- One link of a snake robot: it turns 90 degrees each way on the servo ahead and holds the next; the last link holds none.
- Datum: front axis z, x rearward.
- Front servo, already closed: base at z −21.3, 13 mm collar at 20.1, 5.9 mm spline to 23.9. Opposite, a split 8 mm pin with 9.1 mm lips ends at −30.5. Its carrier sweeps a 22 mm radius.
- A cross horn follows from +z: arms at z 25.1 to 27.1, reach 15.2, 9.4 to 4.6 wide; hub 8.6.
- Rear servo: axis at x 66.3, output toward −y. Case x 35.8 to 76.5, 19.7 wide; ears 54.5 long, undersides at y −8.5; lead leaves rearward at y 13. A cover clamps from y 15.5.
- The next fork's web swings 27 mm from the rear axis.
- An 8.4 mm wire bundle passes at z −17.5.
- Stall torque 1 N m; dry, indoors.
- 12 a year.

Servo and pin measure 54.4 mm over their ends, so a one-piece fork can't slide on squarely. I let it go on at a slant: a ramp in the 8.4 mm bore takes the pin, and a channel in the horn's cheek takes the spline. The thrust boss is only a half ring, which leaves that side free.

Twelve a year suit filament printing in PLA. The cradle's floor lies flush with the fork's side at y 15.5, so the piece prints flat on it, with layers along the cheeks that must spring.

The horn sits in a star pocket with a crush rib on each flank; at 11.8 mm radius, stall puts 21 N on each arm. The rear servo drops straight in, as the web is open over its front ear. Ribs on the walls, at the ends and under the ears stand 0.2 mm into it. A 19 mm window passes the wires. The outer corners are rounded at 11 mm, which still leaves about a cheek's thickness there.

The model, in CadQuery:

```python
"""Square segment. Fork and cradle at right angles, the web open over the far ear; without a servo it is the tail."""

import cadquery as cq

PITCH = 66.3  # axis to axis
SQUARE = 90  # roll from a segment's fork to its servo
FORK_W = 31
HORN_CHEEK_IN, HORN_CHEEK_OUT = 21.5, 27.5
PIN_CHEEK_IN, PIN_CHEEK_OUT = -22, -27
CHEEK_EDGE_R = 2.6
WEB_FRONT = 27
WEB_BACK = 35.5
ROOT_R = 11  # square segment: the cheeks curve into the web
INSIDE_R = 1
THIN_WEB_BACK = 31.5  # the cradle starts here, inside the web
WINDOW_W, WINDOW_TOP = 19, -13  # way for the wires
BORE_D = 8.4
HUB_HOLE_D = 9
ENTRY, ENTRY_TILT, BORE_LAND = 225, 18, 1.4  # a ramp in the bore
CHANNEL_W, CHANNEL_TOP = 6.5, 23.9  # way for the spline
BOSS_D, BOSS_H = 13, 1.1  # thrust face, half a ring, 0.3 over the servo's collar
LEAD_IN = 0.4
CRUSH, RIB_H = 0.2, 0.8  # a crush rib stands into what it grips by the printer's scatter
SERVO_L, SERVO_W, SERVO_AXIS = 40.7, 19.7, 10.2
SERVO_MID = SERVO_AXIS - SERVO_L / 2
SERVO_FLOOR = -14.5
EAR_Z = 8.5
EAR_L = 54.5
EAR_HOLES = [(SERVO_MID + x, y) for x in (-49.5 / 2, 49.5 / 2) for y in (-5, 5)]
COLLAR_TOP = 20.1
LEAD_Z, WIRE_D = -13, 1.3
HORN_REACH, HORN_VALLEY, HORN_TIP_W, HORN_T = 15.2, 4.7, 4.6, 2
ARM_TAPER = (HORN_VALLEY - HORN_TIP_W / 2) / (HORN_REACH - HORN_VALLEY)
HORN_FACE = 27.1
POCKET_REACH, POCKET_PLAY = 17.5, 0.2
POCKET_RIB_AT, POCKET_RIB_L = 11.8, 1.6  # a crush rib on each flank
POCKET_FLOOR = HORN_FACE - HORN_T
FIT = 0.3  # round the servo
CRADLE_FLOOR, CRADLE_TOP = -FORK_W / 2, 17
WALL_FOOT, WALL_CROWN, WALL_RIM = 12, 13.6, 11.5  # half widths
FOOT_BEVEL = 0.8  # at 45 degrees, along the foot of each wall
CRADLE_START = THIN_WEB_BACK - PITCH
WALL_END_TOP, WALL_END = 7.5, 11
NOSE_X, NOSE_HALF_W, NOSE_R, CHIN_R = 20.5, 11.2, 4, 12
NOSE_TAPER_START, NOSE_TAPER_END = 8, 15
EAR_PILOT_D, THROUGH = 2.8, 40
SEAT_Z = EAR_Z - FIT  # the ears lie on crush ribs, so that the gear case always closes and the cradle is still squeezed
SEAT_RIBS, SEAT_RIB_Y, SEAT_RIB_L = (-34.2, 14.6), 8, 2
WALL_RIBS, END_RIB_Y, WALL_RIB_TOP = (-26, 6), 4, -2  # along the case: they take the servo's torque without play
LEAD_NOTCH_W = 5
PIN_D = 8


def turned(part, angle):
    """A part turned about the z axis."""
    return part.rotate((0, 0, 0), (0, 0, 1), angle)


def servo_frame(part, roll):
    """Where a segment holds its servo."""
    return part.rotate((0, 0, 0), (1, 0, 0), roll).translate((PITCH, 0, 0))


def star(reach, play, height):
    """Four tapered arms; a pocket's run on to round tips."""
    root, tip = HORN_VALLEY + play, HORN_VALLEY + play - ARM_TAPER * (reach - HORN_VALLEY)
    arm = (
        cq.Workplane()
        .lineTo(HORN_VALLEY, -root)
        .lineTo(reach, -tip)
        .threePointArc((reach + tip, 0), (reach, tip))
        .lineTo(HORN_VALLEY, root)
        .close()
        .extrude(height)
    )
    outline = cq.Workplane().rect(2 * root, 2 * root).extrude(height)
    for angle in (0, 90, 180, 270):
        outline = outline.union(turned(arm, angle))
    return outline


def crush_rib(length):
    """A sharp ridge along z: its crest is the axis and points to +y, its foot is sunk in a wall, and its upper end is a lead-in."""
    lead_in = (
        cq.Workplane("YZ")
        .polyline([(0, length), (0, length + RIB_H), (-RIB_H, length + RIB_H)])
        .close()
        .extrude(RIB_H, both=True)
    )
    return (
        cq.Workplane()
        .polyline([(0, 0), (-RIB_H, -RIB_H), (RIB_H, -RIB_H)])
        .close()
        .extrude(length + RIB_H)
        .cut(lead_in)
    )


def fork_blank():
    """The round-ended block that both cheeks and the web are cut from."""
    return (
        cq.Workplane(origin=(0, 0, PIN_CHEEK_OUT))
        .moveTo(0, -FORK_W / 2)
        .lineTo(WEB_BACK, -FORK_W / 2)
        .lineTo(WEB_BACK, FORK_W / 2)
        .lineTo(0, FORK_W / 2)
        .threePointArc((-FORK_W / 2, 0), (0, -FORK_W / 2))
        .close()
        .extrude(HORN_CHEEK_OUT - PIN_CHEEK_OUT)
    )


def fork_room():
    """What is taken out of a fork: gap (less the thrust boss), wire window, pin bore, horn pocket (less its ribs) and the ways in for pin and spline."""
    gap = (
        cq.Workplane(origin=(-FORK_W, 0, PIN_CHEEK_IN))
        .box(WEB_FRONT + FORK_W, 2 * FORK_W, HORN_CHEEK_IN - PIN_CHEEK_IN, centered=(False, True, False))
        .edges("|Y and >X")
        .fillet(INSIDE_R)
    )
    boss = (
        cq.Workplane("XZ")
        .polyline([
            (0, HORN_CHEEK_IN),
            (0, HORN_CHEEK_IN - BOSS_H),
            (BOSS_D / 2, HORN_CHEEK_IN - BOSS_H),
            (BOSS_D / 2 + BOSS_H, HORN_CHEEK_IN),
        ])
        .close()
        .revolve(180, (0, 0, 0), (0, 1, 0))
    )
    room = gap.cut(turned(boss, ENTRY + 90))

    window_sill = cq.Workplane(origin=(WEB_FRONT - INSIDE_R, 0, PIN_CHEEK_IN)).box(
        2 * INSIDE_R, WINDOW_W, WINDOW_TOP - PIN_CHEEK_IN, centered=(False, True, False)
    )
    window = cq.Workplane(origin=(WEB_FRONT, 0, PIN_CHEEK_OUT - 1)).box(
        WEB_BACK - WEB_FRONT + 1, WINDOW_W, WINDOW_TOP - PIN_CHEEK_OUT + 1, centered=(False, True, False)
    )
    room = room.union(window_sill).union(window)

    bore, hub = BORE_D / 2, HUB_HOLE_D / 2
    bores = (
        cq.Workplane("XZ")
        .polyline([
            (0, PIN_CHEEK_OUT),
            (bore + LEAD_IN, PIN_CHEEK_OUT),
            (bore, PIN_CHEEK_OUT + LEAD_IN),
            (bore, PIN_CHEEK_IN - LEAD_IN),
            (bore + LEAD_IN, PIN_CHEEK_IN),
            (hub, 0),
            (hub, POCKET_FLOOR - LEAD_IN),
            (hub + LEAD_IN, POCKET_FLOOR),
            (0, POCKET_FLOOR),
        ])
        .close()
        .revolve(360, (0, 0, 0), (0, 1, 0))
    )
    ramp = cq.Workplane().circle(bore - 0.05).extrude(PIN_D).rotate((0, 0, 0), (0, 1, 0), ENTRY_TILT)
    ramp = turned(ramp, ENTRY).translate((0, 0, PIN_CHEEK_OUT + LEAD_IN + BORE_LAND))
    room = room.union(bores).union(ramp)

    pocket = star(POCKET_REACH, POCKET_PLAY, HORN_T + 1).translate((0, 0, POCKET_FLOOR))
    room = room.union(pocket)
    crest = HORN_VALLEY - ARM_TAPER * (POCKET_RIB_AT - HORN_VALLEY) - CRUSH
    rib = crush_rib(POCKET_RIB_L)
    for angle in (0, 90, 180, 270):
        room = room.cut(turned(rib.translate((POCKET_RIB_AT, -crest, POCKET_FLOOR)), angle))
        room = room.cut(turned(turned(rib, 180).translate((POCKET_RIB_AT, crest, POCKET_FLOOR)), angle))

    channel = cq.Workplane(origin=(0, 0, COLLAR_TOP)).box(
        FORK_W, CHANNEL_W, CHANNEL_TOP - COLLAR_TOP, centered=(False, True, False)
    )
    mouth = (  # its mouth flares
        cq.Workplane(origin=(FORK_W / 2, 0, COLLAR_TOP))
        .polygon(4, CHANNEL_W + 2 * 1.2)
        .extrude(CHANNEL_TOP - COLLAR_TOP)
    )
    return room.union(turned(channel.union(mouth), ENTRY))


def cradle():
    """Two thin, crowned walls and a rounded nose that carries the servo's near ear."""
    length = NOSE_X - CRADLE_START
    block = (
        cq.Workplane("YZ", origin=(CRADLE_START, 0, 0))
        .moveTo(-WALL_FOOT, CRADLE_FLOOR)
        .threePointArc((-WALL_CROWN, 0), (-WALL_RIM, CRADLE_TOP))
        .lineTo(WALL_RIM, CRADLE_TOP)
        .threePointArc((WALL_CROWN, 0), (WALL_FOOT, CRADLE_FLOOR))
        .close()
        .extrude(length)
    )
    for way in (-1, 1):
        bevel = (
            cq.Workplane("YZ", origin=(CRADLE_START, 0, 0))
            .polyline([
                (way * (WALL_FOOT - FOOT_BEVEL), CRADLE_FLOOR),
                (way * (WALL_FOOT + 1), CRADLE_FLOOR),
                (way * (WALL_FOOT + 1), CRADLE_FLOOR + FOOT_BEVEL + 1),
            ])
            .close()
            .extrude(length)
        )
        block = block.cut(bevel)

    side = [
        (CRADLE_START, WALL_CROWN + 0.5),
        (NOSE_TAPER_START, WALL_CROWN + 0.5),
        (NOSE_TAPER_END, NOSE_HALF_W),
        (NOSE_X, NOSE_HALF_W),
    ]
    plan = (
        cq.Workplane()
        .polyline([(x, -y) for x, y in side] + side[::-1])
        .close()
        .extrude(FORK_W, both=True)
        .edges("|Z and >X")
        .fillet(NOSE_R)
    )
    profile = (
        cq.Workplane("XZ")
        .polyline([
            (CRADLE_START, CRADLE_FLOOR),
            (NOSE_X, CRADLE_FLOOR),
            (NOSE_X, SEAT_Z),
            (WALL_END, SEAT_Z),
            (WALL_END_TOP, CRADLE_TOP),
            (CRADLE_START, CRADLE_TOP),
        ])
        .close()
        .extrude(FORK_W, both=True)
        .edges("|Y and >X and <Z")
        .fillet(CHIN_R)
    )
    return block.intersect(plan).intersect(profile)


def servo_room():
    """What is taken out of a cradle: the case's window, the ears' seats and holes and the lead's notch."""
    half, far, near = SERVO_W / 2 + FIT, SERVO_MID - SERVO_L / 2 - FIT, SERVO_AXIS + FIT
    length = near - far
    room = cq.Workplane(origin=(SERVO_MID, 0, 0)).box(length, 2 * half, 2 * FORK_W)

    # lead-ins for the plate and the case
    plate_lead_in = (
        cq.Workplane(origin=(SERVO_MID, 0, CRADLE_FLOOR))
        .rect(length + 2 * FIT, 2 * (half + FIT))
        .extrude(2 * FIT, taper=45)
    )
    case_lead_in = (
        cq.Workplane(origin=(SERVO_MID, 0, CRADLE_TOP - 2 * FIT))
        .rect(length - 4 * FIT, 2 * (half - FIT))
        .workplane(offset=2 * FIT)
        .rect(length, 2 * (half + FIT))
        .loft()
    )
    seats = cq.Workplane(origin=(WEB_FRONT - 1 - PITCH, 0, SEAT_Z)).box(
        PITCH + SERVO_MID - WEB_FRONT + 1 + EAR_L, 2 * half, FORK_W / 2, centered=(False, True, False)
    )
    pilots = (
        cq.Workplane(origin=(0, 0, EAR_Z))
        .pushPoints(EAR_HOLES)
        .circle(EAR_PILOT_D / 2)
        .extrude(-THROUGH)
    )
    lead_notch = (
        cq.Workplane(origin=(0, 0, CRADLE_FLOOR))
        .box(NOSE_X, LEAD_NOTCH_W, 2 * (LEAD_Z + WIRE_D - CRADLE_FLOOR), centered=(False, True, True))
        .edges("|X")
        .fillet(1)
    )
    return room.union(plate_lead_in).union(case_lead_in).union(seats).union(pilots).union(lead_notch)


def servo_ribs():
    """Crush ribs: two on each wall, two under each ear and two at each end."""
    wall_rib = crush_rib(WALL_RIB_TOP - SERVO_FLOOR)
    end_rib = wall_rib.translate((0, CRUSH - SERVO_L / 2, 0))
    side_rib = wall_rib.translate((0, CRUSH - SERVO_W / 2, 0))
    seat_rib = crush_rib(SEAT_RIB_L).rotate((0, 0, 0), (0, 1, 0), 90).rotate((0, 0, 0), (1, 0, 0), 90)
    ribs = [
        turned(end_rib, turn).translate((SERVO_MID, y, SERVO_FLOOR + FIT))
        for y in (-END_RIB_Y, END_RIB_Y)
        for turn in (-90, 90)
    ]
    ribs += [
        turned(side_rib, turn).translate((x, 0, SERVO_FLOOR + FIT))
        for x in WALL_RIBS
        for turn in (0, 180)
    ]
    ribs += [
        seat_rib.translate((x, y, EAR_Z + CRUSH))
        for x in SEAT_RIBS
        for y in (-SEAT_RIB_Y, SEAT_RIB_Y)
    ]
    return ribs


segment = (
    fork_blank()
    .edges("|Y and >X")
    .fillet(ROOT_R)
    .edges("%CIRCLE and <X")
    .fillet(CHEEK_EDGE_R)
    .cut(fork_room())
    .union(servo_frame(cradle(), SQUARE))
    .cut(servo_frame(servo_room(), SQUARE))
)
for rib in servo_ribs():
    segment = segment.union(servo_frame(rib, SQUARE))

result = segment
```
